A drone's camera ball tilts between two cheeks under a turning head. This piece is the head with the motor's cheek; the other cheek is separate, so that the ball can come out.

Datum: where the pan and tilt axes cross. x runs along the tilt axis toward the motor, z up.
- Ball: 88 mm across, flat sides at x ±32, about 0.25 kg.
- Pan hub: 28.6 mm flange, underside at z 48.5. Four M2.5 screws on a 19 mm circle come up from below.
- A fixed collar above, 76 mm across outside and 71 mm inside, ends at z 49.6.
- Tilt motor: base on the plane x 33, four M2 screws on an 18 mm circle, hollow shaft. Peak torque 0.1 N·m.
- Other cheek: meets this piece at x −33, with 2.2 mm tapping screws at y ±24, z 36 and y ±13, z 43.
- Sixteen thin leads run from the hub's bore to the motor's shaft. A 4 mm lamp faces forward.
- Spray and sun; 150 a year.

The leads decide how this is made. They need a channel that runs across the head, down inside the cheek and out at the motor's shaft. Sintered nylon 12 allows such a bent duct in one piece; it is then filled and painted.

The outside is a round head of 47 mm radius that runs into a ball shape. Inside, the camera ball has 1 mm of play all round. The top stops 0.6 mm under the fixed collar, a narrow gap that keeps most spray out. Both lead grooves end 33 mm off the pan axis, inside the collar's bore of 35.5 mm radius, so the top is unbroken all round under the collar. Grooves left open as far as the duct and the lamp would reach 2 mm and 4 mm beyond the collar, and water on the head could run in to the motor and the hub. From the grooves' ends the leads go on under cover: through a short tunnel with a 2 mm roof into the duct, where a wire draws them through, and through the lamp's bore, which reaches back under its groove. The lamp is glued in and closes that bore.

The cheek is 14 mm thick, which leaves room for a 6 mm duct and for 5 mm of nylon under the motor screws' heads. The hub sits in a recess 0.5 mm deep that centres it. A pocket at the joint takes a key on the other cheek, so its screws needn't locate it.

The weak spots are the floor of the lead groove above the ball's crown, about 0.6 mm, and the wall between the duct and the cheek's inner face, about 1 mm.

The model, in CadQuery:

```python
"""Yoke. Here z is measured from the ground under the drone: the tilt axis, z 0 in the brief, lies at z 88."""

import math
import cadquery as cq

TILT_Z = 88
BALL_R = 44
BALL_HALF = 32
BALL_PLAY = 1
YOKE_R, YOKE_WAIST, YOKE_TOP, ARCH = 47, 91, 137, (113, 128)
CHEEK_X = BALL_HALF + BALL_PLAY
LAMP_Z = 132.5
PAN_ROTOR_PCD = 19
TILT_STATOR_PCD = 18
HUB_FLANGE = 28.6
HUB_Z = YOKE_TOP - 0.5
ARM_SCREWS = ((-24, 124), (-13, 131), (13, 131), (24, 124))
ARM_KEY = (10, 6, 3, 129)


def block(x0, x1, y0, y1, z0, z1):
    """A box between two corners."""
    return cq.Workplane("XY", origin=(x0, y0, z0)).box(x1 - x0, y1 - y0, z1 - z0, centered=False)


def across(z):
    """A level workplane on the pan axis."""
    return cq.Workplane("XY", origin=(0, 0, z))


def along_span(x, z=0):
    return cq.Workplane("YZ", origin=(x, 0, z))


def ball_body(inset):
    half = BALL_HALF - inset
    return along_span(0).sphere(BALL_R - inset).intersect(cq.Workplane("XY").box(2 * half, 3 * BALL_R, 3 * BALL_R))


def yoke_body():
    """A round head that runs out in a half ball, less the ball's room and the arch."""
    s = YOKE_R * math.sqrt(0.5)
    head = (
        cq.Workplane("XZ")
        .moveTo(YOKE_R, YOKE_WAIST)
        .lineTo(YOKE_R, YOKE_TOP - 1)
        .lineTo(YOKE_R - 1, YOKE_TOP)
        .lineTo(0, YOKE_TOP)
        .lineTo(0, YOKE_WAIST - YOKE_R)
        .threePointArc((s, YOKE_WAIST - s), (YOKE_R, YOKE_WAIST))
        .close()
        .revolve(360, (0, 0, 0), (0, 1, 0))
    )
    arch = (
        cq.Workplane("XZ")
        .moveTo(-CHEEK_X, ARCH[0])
        .lineTo(-CHEEK_X, 0)
        .lineTo(CHEEK_X, 0)
        .lineTo(CHEEK_X, ARCH[0])
        .threePointArc((0, ARCH[1]), (-CHEEK_X, ARCH[0]))
        .close()
        .extrude(2 * YOKE_R, both=True)
    )
    return head.cut(arch).cut(ball_body(-BALL_PLAY).translate((0, 0, TILT_Z)))


HUB_SEAT = YOKE_TOP - 2.5
TILT_SEAT = CHEEK_X + 5
DUCT_X = CHEEK_X + 4
GROOVE_END, DUCT_ROOF = 33, 2  # the open grooves end inside the collar's bore, 35.5 from the pan axis

width, height, depth, key_z = ARM_KEY
yoke = (
    yoke_body()
    .cut(block(-2 * YOKE_R, -CHEEK_X, -2 * YOKE_R, 2 * YOKE_R, 0, 2 * YOKE_TOP))
    .cut(across(HUB_Z).circle((HUB_FLANGE + 0.2) / 2).extrude(YOKE_TOP - HUB_Z))
    .cut(across(TILT_Z).polarArray(PAN_ROTOR_PCD / 2, 45, 360, 4).circle(2.8 / 2).extrude(YOKE_TOP - TILT_Z))
    .cut(across(TILT_Z).polarArray(PAN_ROTOR_PCD / 2, 45, 360, 4).circle(5 / 2).extrude(HUB_SEAT - TILT_Z))
)

# the leads run in a groove from the hub, under a roof, down the cheek and into the tilt motor's shaft; another groove serves the lamp
yoke = (
    yoke.cut(block(-3, GROOVE_END, -2.7, 2.7, YOKE_TOP - 3.4, YOKE_TOP))
    .cut(block(-1.5, 1.5, -GROOVE_END, 0, YOKE_TOP - 3, YOKE_TOP))
    .cut(block(GROOVE_END - 6, DUCT_X, -2.7, 2.7, YOKE_TOP - 7.4, YOKE_TOP - DUCT_ROOF))  # the tunnel from the groove to the duct
    .cut(across(TILT_Z).center(DUCT_X, 0).circle(6 / 2).extrude(YOKE_TOP - DUCT_ROOF - TILT_Z))
    .cut(along_span(0, TILT_Z).circle(8 / 2).extrude(DUCT_X + 3))
)
lamp_hole = cq.Workplane("XZ", origin=(0, -GROOVE_END + 4, LAMP_Z)).circle(4.1 / 2).extrude(YOKE_R + 1 - GROOVE_END + 4)
yoke = yoke.cut(lamp_hole)  # meets its groove from below

yoke = (
    yoke.cut(along_span(0, TILT_Z).polarArray(TILT_STATOR_PCD / 2, 45, 360, 4).circle(2.3 / 2).extrude(YOKE_R))
    .cut(along_span(TILT_SEAT, TILT_Z).polarArray(TILT_STATOR_PCD / 2, 45, 360, 4).circle(4.4 / 2).extrude(YOKE_R - TILT_SEAT))
    .cut(along_span(-CHEEK_X).pushPoints(ARM_SCREWS).circle(1.7 / 2).extrude(8))
    .cut(along_span(-CHEEK_X, key_z).rect(width + 0.3, height + 0.3).extrude(depth + 0.5))
)

result = yoke
```
